- Closes the gap between a drone's camera and the opening in the nose shell through which it looks.
- Datum: the front face of the metal lip that carries the camera, on the camera's axis. Sizes are (across, up), then forward.
- Lip: camera screws, M4, at (±30, -4). Two plugs, 10 mm in diameter, pass at (±8, -4).
- Camera: 102 mm wide, from 14 below to 17 above its axis. It is bolted up from behind the lip.
- Shell opening: corners at (±64, -16), (±66, 2) and (±48, 35), rounded to radii of 4, 10 and 10 mm. The shell's inner face slopes: 25 mm forward at the opening's bottom, 42 mm at its top.
- It must not reflect the camera's lamps into the lens.
- Sun, spray and hosing.
- 400 a year.

The hood is a tapered funnel with a flat back, moulded in black ASA: black against lamp reflections, ASA against the sun.

Its back is 2 mm thick and sits between the camera and the lip. The camera's own two screws clamp it, so it needs no others. Holes of 4.5 and 12 mm pass the screws and the plugs.

The side walls are also 2 mm. They follow the shell's opening and straddle its edge, so the rim lies behind that edge all round and less than 1 mm of it shows. The rim is cut on the shell's slope and stops 1 mm short of it. Lip, hood and shell can each be 0.3 mm out, 0.9 mm together; with a gap of only 0.3 mm the rim could then push on the shell by 0.6 mm. Water can pass the gap, so the camera has to be sealed itself.

The walls open outward by 1°, and the mould parts on the slanted rim. It therefore needs no slide.

The part in CadQuery (millimetres):

```python
"""Camera hood. The black recess round the camera.

Drawn in the drone's axes: -y is forward and +z is up. The brief's datum lies at (0, -448, 438).
"""

import cadquery as cq

SIDES = (1, -1)  # left, right
CLEAR = {3: 3.4, 4: 4.5, 5: 5.5, 6: 6.6, 8: 9}
COVER_WALL = 2.5
NOSE_SEAM = 503
CAMERA_Z, CAMERA_WINDOW = 438, [(-64, 422, 4), (64, 422, 4), (66, 440, 10), (48, 473, 10), (-48, 473, 10), (-66, 440, 10)]
SHEET = 2
NOSE_LIP = -446
SENSOR_HOLE = 12
CAMERA_JACKS = [(k * 8, CAMERA_Z - 4) for k in SIDES]
TRAY_KNEE = 418
NOSE_FACE = [(-503, NOSE_SEAM), (-474, TRAY_KNEE)]  # (y, z) at the seam and at the knee
CAMERA_SCREWS, BEZEL_BACK = [(-30, CAMERA_Z - 4), (30, CAMERA_Z - 4)], 2
CAMERA_BACK = -NOSE_LIP + SHEET + BEZEL_BACK


def outline(y):
    """The camera window at y, with its corners (x, z, radius) rounded."""
    wire = cq.Wire.makePolygon([cq.Vector(x, y, z) for x, z, _ in CAMERA_WINDOW], close=True)
    for x, z, radius in CAMERA_WINDOW:
        corner = cq.Vector(x, y, z)
        vertex = min(wire.Vertices(), key=lambda v: (v.Center() - corner).Length)
        wire = wire.fillet2D(radius, [vertex])
    return wire


def pad(reach, outset):
    """The window, moved outward by outset, extruded forward from reach and widening by 1 degree."""
    return (
        cq.Workplane("XZ", origin=(0, -reach, 0))
        .newObject(outline(-reach).offset2D(outset))
        .toPending()
        .extrude(60, taper=-1)
    )


def hood_room():
    """Ends 1 mm short of the shell, as lip, hood and shell can be 0.9 out together."""
    (y0, z0), (y1, z1) = NOSE_FACE
    nose = cq.Plane(origin=(0, y0, z0), xDir=(1, 0, 0), normal=(0, z0 - z1, y1 - y0))
    return cq.Workplane(nose).workplane(offset=COVER_WALL + 1).rect(400, 400).extrude(200)


hood = pad(CAMERA_BACK - BEZEL_BACK, 1).cut(pad(CAMERA_BACK, -1)).intersect(hood_room())

for points, d in ((CAMERA_SCREWS, CLEAR[4]), (CAMERA_JACKS, SENSOR_HOLE)):
    hood = hood.cut(
        cq.Workplane("XZ", origin=(0, BEZEL_BACK - CAMERA_BACK, 0))
        .pushPoints(points)
        .circle(d / 2)
        .extrude(BEZEL_BACK)
    )

result = hood
```
